A plate compactor on an excavator needs one block between the machine's oil lines and the compactor's motor. 300 a year.

Functions:
- Supply and return in front, two motor lines at the rear, all with 1 1/16-12 ports to SAE J1926-1
- A metering restriction that drops 7 bar at 76 L/min
- A bypass cartridge, M22 × 1.5 and 55 mm long below its head. It takes supply at its nose, spills to return at its lower waist and feels the pressure behind the restriction at its upper waist. Its head stands out 41 mm.
- A check cartridge, M22 × 1.5 and 37 mm long, head 8 mm. It lets return oil into the motor's supply while the motor runs down.

Limits:
- Up to 170 bar
- With its cartridges it passes a window 190 mm wide and 100 mm high.
- Three M8 × 30 screws come from below through a 12 mm shelf and 2 mm washers. From the block's middle, x across and y to the rear, they are at (−15, −32), (−15, 32) and (53, 32).

The supply runs straight through from front to rear and so does the return, side by side at different heights, in 16 mm galleries. That leaves room to bring one cartridge in from each side. The block is 128 × 88 × 64 mm, and with both heads 177 mm wide, so it passes the window.

The restriction is an 8 mm hole, 3 mm long, left between the two halves of the supply gallery. It needs no extra part, though dirty oil can wear it.

Four 9 mm cross drillings make the links, and each is plugged where it opens. They are narrow for the check valve's flow, which lasts only while the motor runs down.

The material is 6061-T6 aluminium, quick to drill and ream from five sides. The thinnest outer wall at a port is 7.4 mm, at the seal's cone: 17 × 14.6 / 7.4 = 34 MPa at 170 bar. The ports are tapped to 22 mm below their spot faces. The M8 threads are 19 mm deep for 16 mm of screw.

The model, in FreeCAD:

```python
"""Valve block."""

import FreeCAD as App
import Part
from FreeCAD import Vector
from math import radians, tan

M8 = (8, 1.25)
M10 = (10, 1)
M22 = (22, 1.5)
SAE12 = (26.99, 2.117)
BLOCK_W = 128
BLOCK_L = 88
BLOCK_H = 64
P_X, P_Z, T_X, T_Z, REGULATOR_Y, SPOT_D, SPOT_L = -40, 42, 29, 22, -7, 41, 1
GALLERY_D, ORIFICE_D, ORIFICE_Y, ORIFICE_L = 16, 8, 1, 3  # the orifice drops 7 bar at 76 L/min
CHECK_Y = 9
SENSE_Y = 15
SENSE_Z = 46
LINK_D = 9
PLUG_SUNK = 2
SEAL_ANGLE = 15
SIDE_PORT_X, BYPASS_X = BLOCK_W / 2 - 21, BLOCK_W / 2 - 39
PORT = [(SPOT_D, SPOT_L), (SAE12[0], 23.2, 29.2), (24.9, 26.5)]
PLUG_PORT = [(11, PLUG_SUNK), (M10[0], 11.5)]
REGULATOR_CAVITY = [(M22[0], 16, 23.8), (20.5, 26), (19, 44, 20), (17, 56.5, 18), (14, BLOCK_W / 2 - P_X)]
CHECK_CAVITY = [*REGULATOR_CAVITY[:2], (19, 38.5, 20), (14, BLOCK_W / 2 + T_X)]
BLOCK_HOLES, BLOCK_TAPPED = [(-15, -32), (-15, 32), (53, 32)], [(M8[0], 19), (6.8, 23)]
BLOCK_FACES = {"under": App.Placement(Vector(0, 0, 0), App.Rotation(0, 0, 180)),
               "front": App.Placement(Vector(0, -BLOCK_L / 2, 0), App.Rotation(0, 0, 90)),
               "rear": App.Placement(Vector(0, BLOCK_L / 2, 0), App.Rotation(180, 0, 90)),
               "right": App.Placement(Vector(BLOCK_W / 2, 0, 0), App.Rotation(90, 0, 90)),
               "left": App.Placement(Vector(-BLOCK_W / 2, 0, 0), App.Rotation(-90, 0, 90))}
PORTS = [("front", (P_X, P_Z), BLOCK_L / 2 + ORIFICE_Y),  # P, up to the orifice
         ("front", (T_X, T_Z), BLOCK_L / 2 + ORIFICE_Y),  # T
         ("rear", (-P_X, P_Z), BLOCK_L / 2 - ORIFICE_Y - ORIFICE_L),  # to the motor
         ("rear", (-T_X, T_Z), BLOCK_L / 2)]  # from the motor
CAVITIES = [("right", (REGULATOR_Y, P_Z), REGULATOR_CAVITY), ("left", (-CHECK_Y, T_Z), CHECK_CAVITY)]
LINKS = [("under", (BYPASS_X, -REGULATOR_Y), P_Z),  # the regulator's spill to T
         ("under", (-SIDE_PORT_X, -CHECK_Y), P_Z),  # from the check valve to the motor's inlet
         ("right", (SENSE_Y, SENSE_Z), BLOCK_W / 2 - P_X),  # the pressure behind the orifice
         ("rear", (-SIDE_PORT_X, SENSE_Z), BLOCK_L / 2 - REGULATOR_Y)]  # and on to the regulator's spring side


def stepped_bore(steps):
    """The bore down from the origin, each step as (diameter, depth) and, with a seal cone, its mouth."""
    points, z = [Vector(0, 0, 0)], 0
    for d, depth, *cone in steps:
        for mouth in cone:
            points.append(Vector(mouth / 2, 0, z))
            z -= (mouth - d) / 2 / tan(radians(SEAL_ANGLE))
        points += [Vector(d / 2, 0, z), Vector(d / 2, 0, -depth)]
        z = -depth
    points += [Vector(0, 0, z), points[0]]
    return Part.Face(Part.makePolygon(points)).revolve(Vector(0, 0, 0), Vector(0, 0, 1), 360)


holes = [(face, at, PORT + [(GALLERY_D, depth)]) for face, at, depth in PORTS] + CAVITIES
holes += [(face, at, PLUG_PORT + [(LINK_D, depth)]) for face, at, depth in LINKS]
holes += [("under", (x, -y), BLOCK_TAPPED) for x, y in BLOCK_HOLES] + [("front", (P_X, P_Z), [(ORIFICE_D, BLOCK_L)])]

result = Part.makeBox(BLOCK_W, BLOCK_L, BLOCK_H, Vector(-BLOCK_W / 2, -BLOCK_L / 2, 0))
for face, (x, y), steps in holes:
    bore = stepped_bore(steps)
    bore.Placement = BLOCK_FACES[face] * App.Placement(Vector(x, y, 0), App.Rotation())
    result = result.cut(bore)

Part.show(result)
```
